The robot's encoders keep their counts on a battery, which a technician must be able to change while the cabinet's cables stay plugged in beside it. Design the removable lid that carries battery and board.

Origin at the lid's centre, seen from outside, x to the right. The box behind has M3 threads at (±18, ±64.5). Your half of its opening runs from x −30 to +22 and y −60 to +60. The next panel's edge is at x −30.2, and the box ends at x +30; top and bottom of the box are at ±69.4.

The battery pack is 30 x 52 x 16, with two ears for M3 screws 39 apart in x. The board is 40 x 52, with M3 standoffs on 32 x 44. Together they weigh under 100 g. The lid must be earthed to the box. Indoors, IP40, 600 a year.

A flat lid with light parts on it asks for sheet. I take 5052 aluminium, 3 mm thick, cut by laser with no bends. Three millimetres gives an M3 thread six turns, enough for a pack and board under 100 g, so no press-in nuts are needed.

The lid is 59.5 x 138 mm with R6 corners. That covers its half of the opening and leaves a gap to the next panel of under 1 mm, which IP40 allows.

The middle of that half is 4 mm left of the lid's, so pack and board are both set at x −5. The pack is centred at y +29 and the board at y −28, which leaves 5 mm between them and keeps both inside the opening as the lid is pulled straight out.

Four Ø3.4 holes take the fixing screws. Toothed washers under their heads bite through the paint and earth the lid.

The model, in CadQuery:

```python
"""Battery lid. Comes off with battery and board, while the cabinet's cables stay plugged in."""

import cadquery as cq

THREAD = 3
CLEAR = 3.4
PANEL_T = 3
REAR_PANEL = (59.5, 138)
REAR_BOLTS = (36, 129)
SHEET_CORNER = 6
BOARD_AT = (-5, -28)
BOARD_BOLTS = (32, 44)
PACK_AT = (-5, 29)
PACK_BOLTS = 39

plate = (
    cq.Workplane("XY")
    .box(*REAR_PANEL, PANEL_T, centered=(True, True, False))
    .edges("|Z")
    .fillet(SHEET_CORNER)
    .faces(">Z")
    .workplane(origin=(0, 0, PANEL_T))
    .rarray(*REAR_BOLTS, 2, 2)
    .hole(CLEAR)
)

# board standoffs
plate = (
    plate.faces(">Z")
    .workplane(origin=(*BOARD_AT, PANEL_T))
    .rarray(*BOARD_BOLTS, 2, 2)
    .hole(THREAD)
)

# battery screws
plate = (
    plate.faces(">Z")
    .workplane(origin=(*PACK_AT, PANEL_T))
    .pushPoints([(-PACK_BOLTS / 2, 0), (PACK_BOLTS / 2, 0)])
    .hole(THREAD)
)

result = plate
```
